A drone's landing legs hang on a metal yoke under its thin plastic belly. This part takes the yoke's bolts inside and spreads the landing load. Datum: the centre of the yoke's top face.

- The yoke has four M4 holes at 16 mm fore and aft by 60 across. Its screws take lock nuts, 7 mm across flats and 5 high.
- The belly is 1.2 mm thick. Its outside lies 0.6 mm above the datum and rises about 4 mm at 46 to each side. It may be cut open under the part.
- Two plywood keelsons, 4 mm thick, run fore and aft, centred 40 to each side. A 4 mm plywood frame crosses at the middle; at each keelson it is notched from below, 10.6 mm wide and 10.2 high. All stand 10.4 mm above the datum.
- Room above: 29 mm from the datum.
- Load: 250 N up at either foot, 184 mm from the centre.
- Wet grass and mud outside. 150 a year.

One foot landing first puts 250 N x 184 mm = 46 N·m on the pad. Across the keelsons, 80 mm apart, that is 575 N, up on the near one and down on the far one. Each also takes half of the 250 N, so the near one gets 700 N, which the 1.2 mm belly can't take alone.

The pad is printed solid in ASA, because its underside has to follow the curved floor. It covers 56 x 92 mm of that floor, to which it is bonded. A boss of 29 x 77 mm goes on through the belly, so the yoke bears on solid plastic and its bolts don't squeeze the skin.

On the flat top, two pairs of rails, 10 mm high and 3 mm thick, hold the keelsons in 4.3 mm slots. They give the adhesive a shear face on both sides of the plywood.

Hexagonal pockets, 7.3 mm across flats and 2.5 deep, keep the lock nuts from turning, as nobody can reach them once the fuselage is closed. The nuts are bonded in, with the adhesive kept off their threads, or a screw could push them out of the open pockets. The bolt holes are 4.5 mm.

CAD program (FreeCAD, mm):

```python
"""Leg pad. The hard point: bonded on the floor of the pod, with a keelson between each pair of rails. Its boss comes through the skin, and four M4 nuts sit in its top.
The origin is the aircraft's, with x forward, y to the left and z up; the brief's datum lies at x 183, y 0, z -144.5"""

import math
import FreeCAD as App
import Part
from FreeCAD import Vector

BOND = 0.1
HULL_WALL = 1.2
HEAVY_PLY = 4
TAIL_JOINT, NOSE, NOSE_Z = -735, 377, -76
POD = (
    (TAIL_JOINT, 30, -63, -30, 3, 2.4, 2.4), (-660, 29, -65, -33, -3, 2.3, 2.3), (-600, 31, -69, -35, -4, 2.3, 2.3), (-540, 37, -80, -38, -3, 2.3, 2.3),
    (-480, 49, -102, -41, 9, 2.4, 2.3), (-400, 68, -130, -45, 20, 2.6, 2.5), (-300, 87, -140, -48, 33, 2.9, 3.0), (-200, 93, -141, -50, 41, 3.0, 3.1),
    (-90, 93, -141, -52, 46, 3.0, 3.1), (20, 93, -141, -54, 44, 2.8, 3.1), (120, 93, -143, -57, 37, 2.7, 3.2), (200, 91, -144, -62, 25, 2.6, 3.2),
    (280, 80, -138, -69, 2, 2.4, 2.6), (330, 61, -124, -73, -20, 2.2, 2.2), (364, 35, -104, -75, -46, 2.0, 2.0), (NOSE, 11, NOSE_Z - 11, NOSE_Z, NOSE_Z + 11, 2.0, 2.0))
LEG_FRAME = 181
KEELSON_Y = 42
LEG_X = LEG_FRAME + HEAVY_PLY / 2
YOKE_Z = -144.5
YOKE_SCREWS = (16, 60)
LEG_PAD, LEG_PAD_Z, LEG_BOSS, RAIL, NUT_SUNK = (56, 92), YOKE_Z + 10.4, (29, 77, 5), (3, 10), 2.5


def between(rows, at):
    """The row at that station, on curves that pass through the given rows and never overshoot them."""
    steps = [b[0] - a[0] for a, b in zip(rows, rows[1:])]
    rates = [[(v - u) / h for u, v in zip(a, b)] for a, b, h in zip(rows, rows[1:], steps)]
    inner = ([3 * (g + h) * p * q / ((2 * h + g) * q + (h + 2 * g) * p) if p * q > 0 else 0 for p, q in zip(a, b)] for a, b, g, h in zip(rates, rates[1:], steps, steps[1:]))
    slopes = [rates[0], *inner, rates[-1]]
    k = min(max(sum(r[0] <= at for r in rows) - 1, 0), len(steps) - 1)
    t, h = (at - rows[k][0]) / steps[k], steps[k]
    return [(1 + 2 * t) * (1 - t) ** 2 * a + t * (1 - t) ** 2 * h * p + t * t * (3 - 2 * t) * b + t * t * (t - 1) * h * q for a, b, p, q in zip(rows[k], rows[k + 1], slopes[k], slopes[k + 1])]


def rate(rows, at):
    return [b - a for a, b in zip(between(rows, at - 0.5), between(rows, at + 0.5))]


def stations(rows, count, first, last, weight):
    """Stations for a loft, closer together where the outline changes fast."""
    fine = [first + (last - first) * k / 300 for k in range(301)]
    run = [0]
    for a, b in zip(fine, fine[1:]):
        run.append(run[-1] + (b - a) * math.hypot(1, weight * rate(rows, (a + b) / 2)[1]))
    spots = []
    for k in range(count):
        s = run[-1] * k / (count - 1)
        i = min(sum(r <= s for r in run), 300)
        spots.append(fine[i - 1] + (fine[i] - fine[i - 1]) * (s - run[i - 1]) / (run[i] - run[i - 1]))
    return spots


def hull_curve(rows, x, wall):
    """The left half of the hull's section at x, from keel to spine; it leans off the seam by the mould's draft."""
    _, half, low, mid, high, above, below = between(rows, x)
    inset = [wall * math.hypot(1, s) for s in rate(rows, x)]
    half, low, high, fine = half - inset[1], low + inset[2], high - inset[4], []
    for k in range(201):
        turn = math.pi * (k / 200 - 0.5)
        reach, power = (high - mid, above) if k > 100 else (low - mid, below)
        out = abs(math.cos(turn)) ** (2 / power) if 0 < k < 200 else 0
        fine.append(Vector(x, half * out, mid + reach * abs(math.sin(turn)) ** (2 / power) * (1 - 0.02 * half * out / abs(reach))))
    run = [0]
    for a, b in zip(fine, fine[1:]):
        run.append(run[-1] + (b - a).Length)
    points = [fine[0]]
    for k in range(1, 12):
        s = run[-1] * k / 12
        i = sum(r <= s for r in run) - 1
        points.append(fine[i] + (fine[i + 1] - fine[i]) * ((s - run[i]) / (run[i + 1] - run[i])))
    points.append(fine[-1])
    start, end = [Vector(0, way, 0.02) * (run[-1] / 12) for way in (1, -1)]
    curve = Part.BSplineCurve()
    curve.interpolate(Points=points, Parameters=[float(k) for k in range(13)], InitialTangent=start, FinalTangent=end)
    return curve.toShape()


def hull_ring(rows, x, wall):
    left = hull_curve(rows, x, wall)
    return Part.Wire([left, left.mirror(Vector(0, 0, 0), Vector(0, 1, 0))])


def whole(rows, wall):
    """Both halves of the pod as one body."""
    spots = stations(rows, 36, rows[0][0] - 4, rows[-1][0] - wall, 3)
    return Part.makeLoft([hull_ring(rows, x, wall) for x in spots], True, False, False, 8)


def block(length, width, height, y, z):
    """A box centred on LEG_X and y, that stands on z."""
    return Part.makeBox(length, width, height, Vector(LEG_X - length / 2, y - width / 2, z))


def rounded(length, width, radius, low, high):
    """A block with round upright edges, from one height to another."""
    body = block(length, width, high - low, 0, low)
    return body.makeFillet(radius, [e for e in body.Edges if e.BoundBox.ZLength > 1])


def yoke_screws():
    return [(LEG_X + i * YOKE_SCREWS[0] / 2, j * YOKE_SCREWS[1] / 2) for i in (1, -1) for j in (1, -1)]


pad = rounded(*LEG_PAD, 1, YOKE_Z, LEG_PAD_Z)
pad = pad.common(whole(POD, HULL_WALL + BOND))
parts = [rounded(*LEG_BOSS, YOKE_Z, LEG_PAD_Z)]
for side in (1, -1):
    y = side * (KEELSON_Y - HEAVY_PLY / 2)
    rails = block(LEG_PAD[0] - 2, HEAVY_PLY + 0.3 + 2 * RAIL[0], RAIL[1], y, LEG_PAD_Z)
    slot = block(LEG_PAD[0], HEAVY_PLY + 0.3, RAIL[1], y, LEG_PAD_Z)
    parts.extend(rails.cut(slot).Solids)
pad = pad.multiFuse(parts).removeSplitter()

corner = 3.65 / math.cos(math.pi / 6)
for x, y in yoke_screws():
    points = [Vector(x + corner * math.cos(k * math.pi / 3), y + corner * math.sin(k * math.pi / 3), LEG_PAD_Z) for k in range(6)]
    nut = Part.Face(Part.makePolygon(points + points[:1])).extrude(Vector(0, 0, -NUT_SUNK))
    pad = pad.cut(nut)
    pad = pad.cut(Part.makeCylinder(2.25, 12, Vector(x, y, YOKE_Z)))

result = pad
Part.show(result)
```
